- Closes the gap under a kiosk's floor, at the front and again at the rear, and hides castors and frame.
- Datum: the kiosk's front face and centreline, in mm.
- Top edge: meets the underside of the floor, 150 above the ground.
- Behind it: a welded frame whose square corners are at 41.5 from the front and 940 either side of the middle.
- In front of it: a light strip under the floor, centred 28 from the front and 10 wide, which must shine down the face.
- At the sides flat strips carry on, with outer faces 960 from the middle, starting 140 from the front.
- The kiosk is rolled into place; 40 must stay clear above the ground.
- Shoes, mops and wet floors.
- 200 a year.

The face stands 40 mm behind the kiosk's front. That is 7 mm clear of the light strip, and the inside of the 1.5 mm sheet just meets the frame.

One DC01 strip runs across the front and 100 mm back along each side, so the joints with the side strips lie away from the corners. It is cut flat by laser, bent at two corners on a press brake with a radius punch, welded to the floor and powder coated against mop water.

The frame's square corners set the outside radius at 20 mm. A radius of 30 would hit them: the corner would lie 30.2 mm from the bend's centre, where the sheet's inner face is at 28.5.

The strip is 95 mm high and ends 55 mm above the ground, which keeps the 40 mm clear with room to spare.

CAD program (CadQuery, mm):

```python
"""Plinth front. y = 0 is the kiosk's front face, and z = 0 the strip's lower edge, 55 above the ground."""

import cadquery as cq

WIDTH = 2000  # the plan is square
SHEET = 1.5  # the strip's thickness
HALF = WIDTH / 2
PLINTH_Z = 55
SKIN_Z = 150
PLINTH_IN, PLINTH_CORNER, PLINTH_LEG = 40, 20, 100


def block(inset, leg, corner):
    """A block from y = inset back to y = leg, with its two front corners rounded."""
    return (
        cq.Workplane("XY", origin=(0, inset, 0))
        .box(2 * (HALF - inset), leg - inset, SKIN_Z - PLINTH_Z, centered=(True, False, False))
        .edges("|Z and <Y")
        .fillet(corner)
    )


def wrap(inset, leg, t, corner):
    """A sheet that runs along the front and round both corners to y = leg."""
    return block(inset, leg, corner).cut(block(inset + t, leg, corner - t))


result = wrap(PLINTH_IN, PLINTH_IN + PLINTH_LEG, SHEET, PLINTH_CORNER)
```
